The first gear of a truck's wheel drive, with its shaft, links an upright motor to a gearbox below it. Heights are in mm from the lower face of the mating gear's teeth; its hub reaches 10 below that.

- Mating gear: 64 teeth, normal module 2, left-hand helix of 15.36°, 20 wide, on a centre distance of 84.
- Ball bearing 25 × 47 × 12 at 42 to 54, held on the shaft by a 1.2 mm circlip above it. It is the only bearing in the gearbox for this shaft.
- Lip seal for a 25 shaft at 63 to 70.
- The motor's hollow shaft has a 20 bore from 96 to 133, with a keyway for a 6 × 6 × 20 key.
- Torque: 7.2 N·m rated and 21 peak at up to 3,000 rpm; 32 N·m when the motor's brake holds.
- Runs in gear oil; 400 a year.

The centre distance and the mating gear leave 17 teeth, with a right-hand helix. At 32 N·m the teeth carry about 1.8 kN, roughly 150 MPa at their roots. I cut pinion and shaft in one piece, since a separate pinion would need a keyed bore inside a root circle of only 30 mm.

The material is 16MnCr5: turned, hobbed, case-hardened, then ground on the journals. The toothing is 22 mm wide, 2 mm more than its mate. Next to it the shaft is 29.5 mm, just under the root circle, so the hob runs out freely. That land ends at 42 as the bearing's shoulder.

The 25 mm journal carries bearing, circlip groove and seal. Above it the shaft drops to 20 mm and ends at 130, 3 mm short of the bottom of the motor's bore. The closed keyway lies from 104 to 124. A 19.2 mm relief before this land lets the grinding wheel run out.

The seal has to pass the upper end of the 25 mm journal from above, and a square edge there would cut its lip. So the journal ends in a smooth 20° lead-in down to 22.5 mm. It runs from 76.6 to 80, and so begins 6.6 mm above the seal's place.

The part in CadQuery (millimetres):

```python
"""Input pinion."""

import math
import cadquery as cq

LAY_X, GEAR_MODULE, INPUT_TEETH, LAY_TEETH = 84, 2, 17, 64
HELIX = math.degrees(math.acos(GEAR_MODULE * (INPUT_TEETH + LAY_TEETH) / 2 / LAY_X))
BACKLASH = 0.15
PAN_TOP = 288
GEAR_Z = 256
GEAR_WIDTH = 20


def flank(module, teeth, root, tip, shift=0, pressure=20, backlash=BACKLASH):
    """Three points (radius, half angle of the tooth) on an involute flank."""
    pitch, angle = module * teeth / 2, math.radians(pressure)
    base = pitch * math.cos(angle)
    at_base = (module * (math.pi / 2 + 2 * shift * math.tan(angle)) - backlash) / (2 * pitch) + math.tan(angle) - angle
    foot = max(root, base)
    return [(r, at_base - math.tan(math.acos(base / r)) + math.acos(base / r)) for r in (foot, (foot + tip) / 2, tip)]


def toothing(module, teeth, width, helix):
    """Involute teeth round z, one of them on +x at the lower face."""
    lean = math.radians(helix)
    pitch = module * teeth / 2 / math.cos(lean)
    root, pressure = pitch - 1.25 * module, math.degrees(math.atan(math.tan(math.radians(20)) / math.cos(lean)))
    side = flank(module / math.cos(lean), teeth, root, pitch + module, pressure=pressure)
    (foot, a_foot), (middle, a_middle), (tip, a_tip) = side
    spot = lambda r, a: (r * math.cos(a), r * math.sin(a))

    profile = cq.Workplane("XY").moveTo(*spot(root, -a_foot))
    for k in range(teeth):
        turn = 2 * math.pi * k / teeth
        if k:
            profile = profile.lineTo(*spot(root, turn - a_foot))
        profile = (
            profile.lineTo(*spot(foot, turn - a_foot))
            .threePointArc(spot(middle, turn - a_middle), spot(tip, turn - a_tip))
            .threePointArc(spot(tip, turn), spot(tip, turn + a_tip))
            .threePointArc(spot(middle, turn + a_middle), spot(foot, turn + a_foot))
            .lineTo(*spot(root, turn + a_foot))
        )
    return profile.close().twistExtrude(width, math.degrees(width * math.tan(lean) / pitch))


def spun(corners):
    """Revolves corners (diameter, z) about z."""
    return cq.Workplane("XZ").polyline([(d / 2, z) for d, z in corners]).close().revolve(360, (0, 0, 0), (0, 1, 0))


def stepped(start, lands):
    """A stepped shaft from lands (diameter, up to z)."""
    corners = [(0, start)]
    for d, z in lands:
        corners += [(d, start), (d, z)]
        start = z
    return spun(corners + [(0, start)])


def key_seat(d, width, depth, span):
    """A closed keyway on the +x side of a shaft, DIN 6885."""
    return (
        cq.Workplane("YZ", origin=(d / 2 - depth, 0, sum(span) / 2))
        .slot2D(span[1] - span[0], width, 90)
        .extrude(d / 2 + depth)
    )


CLIP_GROOVE = (49.5, 22.05, 23.9)  # the housing's own circlip groove above the bearing, DIN 472: diameter, then from and to above PAN_TOP
INPUT_KEY = (104, 124)
INPUT_LANDS = [(29.5, PAN_TOP + 10 - GEAR_Z), (24.2, PAN_TOP + 12 - GEAR_Z), (25.01, 80), (19.2, 82), (20, 130)]
INPUT_CLIP = PAN_TOP + CLIP_GROOVE[1] - GEAR_Z
INPUT_PROFILE = [*INPUT_LANDS[:2], (INPUT_LANDS[2][0], INPUT_CLIP), (23.9, INPUT_CLIP + 1.3), *INPUT_LANDS[2:]]  # groove for DIN 471


def make_input_pinion():
    shaft = stepped(GEAR_WIDTH + 2, INPUT_PROFILE).faces(">Z").chamfer(1)
    shaft = shaft.cut(spun([(22.5, 80), (26, 75.2), (26, 80)]))  # a smooth 20 degree lead-in, which spares the seal's lip
    shaft = shaft.cut(key_seat(20, 6, 3.5, INPUT_KEY))
    return toothing(GEAR_MODULE, INPUT_TEETH, GEAR_WIDTH + 2, HELIX).union(shaft)


result = make_input_pinion()
```
